Twelve uprights stiffen the side walls of each water tank and carry the guide rails of a moving gantry; 720 are needed a year. Each stands on a cross member, backs a 770 mm width of wall against water 0.7 m deep, and ends under the tank's folded rim 700 mm above its base, with 70 mm of depth between the wall and the rim's outer face. On the outer face, a rail pad with two M8 points 40 mm apart is centred at 597 mm, a cable tray attaches at 192 or 90 mm, and the gantry adds up to 620 N, 67 mm outside the post's axis.

Water pushes on one post with ½ × 0.0069 × 700 × 770 ≈ 1,850 N, acting a third of the way up. That is about 430 N m at the base, and the gantry adds 42 N m.

Square hollow section, 70 × 70 × 5 in S235, fills the depth under the rim and gives a flat face to both wall and rail pad. Its section modulus is about 24,000 mm³, so the base sees some 20 MPa. Stiffness matters more: the post itself bends out about 0.24 mm at the top when the tank fills, little enough for shims at the rail.

The post is simply sawn to 700 mm. The outer wall alone is drilled and tapped: two M8 in line with the rail pad, and M5 at both tray heights, so one part serves every position. Tapping after welding keeps the threads clear of weld distortion.

CAD program (CadQuery, mm):

```python
"""Post."""

import cadquery as cq

LIP_Z = 900
FLOOR_Z = 200
POST = 70
RIB_WALL = 5
PAD_PITCH = 40
CARRIER_TOP = 825
BOLT_Z = CARRIER_TOP - 28
TRAY_SCREW_Z = (392, 290)


def row(pitch, count):
    return [(k - (count - 1) / 2) * pitch for k in range(count)]


def box_section(w, h, wall, length):
    """Hollow section along z."""
    outer = cq.Workplane("XY").rect(w, h).extrude(length).edges("|Z").fillet(2 * wall)
    inner = (
        cq.Workplane("XY")
        .rect(w - 2 * wall, h - 2 * wall)
        .extrude(length)
        .edges("|Z")
        .fillet(wall)
    )
    return outer.cut(inner)


face = cq.Workplane("YZ", origin=(POST / 2, 0, 0))

screw_holes = (
    face.pushPoints([(0, z - FLOOR_Z) for z in TRAY_SCREW_Z])
    .circle(5 / 2)
    .extrude(-RIB_WALL)
)
bolt_holes = (
    face.pushPoints([(y, BOLT_Z - FLOOR_Z) for y in row(PAD_PITCH, 2)])
    .circle(8 / 2)
    .extrude(-RIB_WALL)
)

result = (
    box_section(POST, POST, RIB_WALL, LIP_Z - FLOOR_Z)
    .cut(screw_holes)
    .cut(bolt_holes)
)
```
